The arm of a jib crane swings on two vertical pins, one above the other. Design the ear that holds a pin out from the column bracket; the same piece has to serve at top and bottom. Measure from the pin's axis.

- Pin: 30 mm seat, with a 70 mm flange on the ear's outer face and four 9 mm holes on a 52 mm circle.
- Bearing: its middle is 16 mm from the ear's inner face.
- Bracket: an upright 80 mm square tube, from 60 to 140 mm behind the axis, ends on the ear's inner face. Behind it stands a plate 236 mm wide, its face at 140 mm.

The pin pushes level with 8 kN, in the load test 9.2 kN, straight ahead or sideways. The lower ear also carries 1.6 kN of weight. The two pins must stand in line. Indoor use, 200 a year.

The bearing stands off the ear, so the pin bends it: 8 kN x 23.5 mm to mid-thickness is 190 N m. In 15 mm plate, 110 mm wide, the section through the bore keeps 80 mm and sees 63 MPa. Mild steel S235 is enough and welds well.

The outline is a half circle of 55 mm radius round the pin, running straight back to the plate at 140 mm. The ear can then be welded both to the tube's end and to the plate. The radius also leaves 20 mm outside the pin's flange.

The blank is laser-cut and tumbled. Welding would pull finished bores out of line, so both ears are bored together to 30 mm once the bracket is welded. The four M8 threads are tapped then too. A 0.5 mm countersink on the outer face leads the pin in. The ear is flat and symmetrical, so one piece turned over serves top and bottom.

CAD program (FreeCAD, mm):

```python
"""Hinge ear."""

import math
import FreeCAD as App
import Part
from FreeCAD import Vector

LEAD_IN = 0.5
COLUMN_X = 235
COLUMN_W = 160
CLAMP_T = 15
EAR_W = 110
EAR_T = 15
PIN_D = 30
PIN_PCD = 52
CLAMP_X = COLUMN_X - COLUMN_W / 2 - CLAMP_T


def circle_of(d, count=4, start=45, centre=(0, 0)):
    turns = [math.radians(start + 360 * k / count) for k in range(count)]
    return [(centre[0] + d / 2 * math.cos(a), centre[1] + d / 2 * math.sin(a)) for a in turns]


r = EAR_W / 2
outline = Part.Wire([
    Part.Arc(Vector(0, r, 0), Vector(-r, 0, 0), Vector(0, -r, 0)).toShape(),
    Part.LineSegment(Vector(0, -r, 0), Vector(CLAMP_X, -r, 0)).toShape(),
    Part.LineSegment(Vector(CLAMP_X, -r, 0), Vector(CLAMP_X, r, 0)).toShape(),
    Part.LineSegment(Vector(CLAMP_X, r, 0), Vector(0, r, 0)).toShape(),
])
ear = Part.Face(outline).extrude(Vector(0, 0, EAR_T))

ear = ear.cut(Part.makeCylinder(PIN_D / 2, EAR_T))
ear = ear.cut(Part.makeCone(PIN_D / 2, PIN_D / 2 + LEAD_IN, LEAD_IN, Vector(0, 0, EAR_T - LEAD_IN)))
for x, y in circle_of(PIN_PCD):
    ear = ear.cut(Part.makeCylinder(8 / 2, EAR_T, Vector(x, y, 0)))

result = ear
Part.show(result)
```
